Beside the driver of an electric mining rig stands a 400 V cabinet, and this piece forms its inner side and its front. It stands on a deck and meets a bulkhead at the back, a door frame on the outer side and a top plate. From the corner where bulkhead, deck and inner side meet, the front lies 570 mm ahead, the door frame's inner face 302 mm outward and the top plate's underside 636 mm up. A plate with switchgear, about 57 kg together, hangs on the inner side. Water, dust and the driver's knees must stay out; 40 a year.

Two walls that must not leak at their common corner are best made as one sheet with a single fold. That leaves no seam on the edge nearest the driver, and only the outer edges need welding.

The sheet is S235, 4 mm thick, laser-cut and bent to 90° with an 8 mm inside radius. The legs measure 570 and 302 mm outside, and the height is 636 mm, which lets the top plate lie on it. At 4 mm the wall is stiff enough to be welded to deck and bulkhead without much warping, and the heavy switchgear plate stiffens the long side further. The walls have no openings, so nothing in them needs sealing.

The model, in OpenSCAD:

```openscad
/*
Cabinet shell.

x runs outward from the rig's middle, y backward from its front axle, and z up from the deck.
The corner where bulkhead, deck and inner side meet lies at (290, 1730, 0).
*/

$fn = 96;

HALF_WIDTH = 600;
PLATE = 25;
REAR_TOP = 755;
DECK_Z = REAR_TOP + PLATE;
BULKHEAD_Y = 1730;
BODY_TOP = 1420;
SKIN = 4;
SKIN_X = HALF_WIDTH - SKIN;
CABINET_X = 290;
CABINET_Y = 1160;
BEND = 8;  // inner radius of the fold

// Points of an arc about centre, from angle a to angle b.
function arc(centre, r, a, b) =
    let (steps = ceil($fn * abs(b - a) / 360))
    [for (i = [0:steps])
        let (angle = a + (b - a) * i / steps)
        centre + r * [cos(angle), sin(angle)]];

// The section of the folded sheet: inner side and front, joined by a bend.
module folded() {
    centre = [CABINET_X + SKIN + BEND, CABINET_Y + SKIN + BEND];
    polygon(concat(
        [[CABINET_X, BULKHEAD_Y]],
        arc(centre, BEND + SKIN, 180, 270),
        [[SKIN_X - SKIN, CABINET_Y], [SKIN_X - SKIN, CABINET_Y + SKIN]],
        arc(centre, BEND, 270, 180),
        [[CABINET_X + SKIN, BULKHEAD_Y]]
    ));
}

module cabinet_shell() {
    // 400 V cabinet
    linear_extrude(height = BODY_TOP - DECK_Z - SKIN)
        folded();
}

cabinet_shell();
```
